A hotplate stirrer with mains wiring inside needs its open underside closed, 5 mm above the bench. Positions are in mm from the plate's axis, y towards the controls.
- Housing walls around it: x ±58.4, y -62.4 and 132.4, with 3.5 mm corners. From x = -41 to -6, where the stand's holder is let into the rear wall, that wall steps in to y -61.0. The front wall bows out 6 mm over its middle 76 mm.
- It lies against four 6.5 mm bosses with M3 threads at (±50, -52) and (±50, 122).
- The same screws hold a 14 mm rubber foot under each boss. Together the feet carry 35 N.
- A 2.5 mm screwdriver must reach the speed trimmer with the cover on. Its axis leans 30° from vertical in the y direction and meets the underside at (46, 89).
- An M4 earth stud stands at (-8, -48).
- Warm air from motor and supply must get out; fingers must not get in.
- Wet benches, 70% ethanol.
- 20,000 a year.

A flat closing plate that must be earthed is a job for sheet metal. I stamp it from 1 mm galvanised steel, whose zinc stands a damp bench. At 116 mm wide it has 0.4 mm of play on each side, and its front edge follows the housing's bow.

Air passes through 27 slots, 28 x 3 mm, which open 27 x 82 = 2,200 mm² in all. At 3 mm wide they keep fingers from the mains. The webs between them are 4 mm or more, so the sheet stays stiff and the punches have metal to work against.

The four 3.4 mm screw holes lie between feet and bosses, so the load passes almost straight through and hardly bends the sheet.

The trimmer's hole is 4.5 mm. A 2.5 mm blade leaning 30° cuts the sheet over 2.5 / cos 30° = 2.9 mm and shifts 0.6 mm through its thickness. The hole is centred where the axis meets the underside, rounded by 0.09 mm to y = 89, so at the top face the blade reaches 1.44 + 0.58 + 0.09 = 2.11 mm from the hole's centre. It needs 4.2 mm, and 4.5 mm leaves 0.14 mm there. A 4 mm hole takes the earth stud.

CAD program (CadQuery, mm):

```python
"""Cover."""

from math import cos, radians, sin, tan
import cadquery as cq

BOW, BOW_X, BOW_BLEND = 6, 38, 30
SLOPE = 30
KNOB_Y = 101.5
KNOB_Z = 42.5
COVER_Z, COVER_T, COVER_W, COVER_REAR, COVER_FRONT = 5, 1, 116, -60.5, 132
VENT, VENTS = (28, 3), [(x, y) for x in (-32, 0, 32) for y in range(-24, 57, 10)]
FEET = [(x, y) for x in (-50, 50) for y in (-52, 122)]
COVER_STUD_AT = (-8, -48)
BOARD_DEPTH = 18
TRIMMER_AT, TRIMMER_HOLE = (46, -8), 4.5  # its screw, at the side away from the mains
PANEL = cq.Plane((0, KNOB_Y, KNOB_Z), (-1, 0, 0), (0, sin(radians(SLOPE)), cos(radians(SLOPE))))


def trimmer_hole():
    """Where the trimmer's axis meets the cover."""
    at = PANEL.toWorldCoords((-TRIMMER_AT[0], TRIMMER_AT[1], -BOARD_DEPTH))
    return at.x, round(at.y - (at.z - COVER_Z) * tan(radians(SLOPE)))


def bowed(width, straight, front, rise, thickness):
    """A plate from y = straight to y = front, where it follows the housing's bowed nose."""
    x = BOW_X - 2
    return (
        cq.Workplane("XY")
        .moveTo(x, front)
        .lineTo(width / 2, front)
        .lineTo(width / 2, straight)
        .lineTo(-width / 2, straight)
        .lineTo(-width / 2, front)
        .lineTo(-x, front)
        .threePointArc((0, front + rise), (x, front))
        .close()
        .extrude(thickness)
        .edges("|Z")
        .filter(lambda e: abs(e.Center().x) > x + 1)
        .fillet(4)
        .edges("|Z")
        .filter(lambda e: abs(abs(e.Center().x) - x) < 0.1)
        .fillet(BOW_BLEND)
    )


cover = (
    bowed(COVER_W, COVER_REAR, COVER_FRONT, BOW, COVER_T)
    .faces(">Z")
    .workplane(origin=(0, 0, COVER_T))
    .pushPoints(VENTS)
    .slot2D(*VENT)
    .cutThruAll()
    .pushPoints(FEET)
    .hole(2 * 1.7)
    .pushPoints([trimmer_hole()])
    .hole(TRIMMER_HOLE)
    .pushPoints([COVER_STUD_AT])
    .hole(2 * 2)
)

result = cover
```
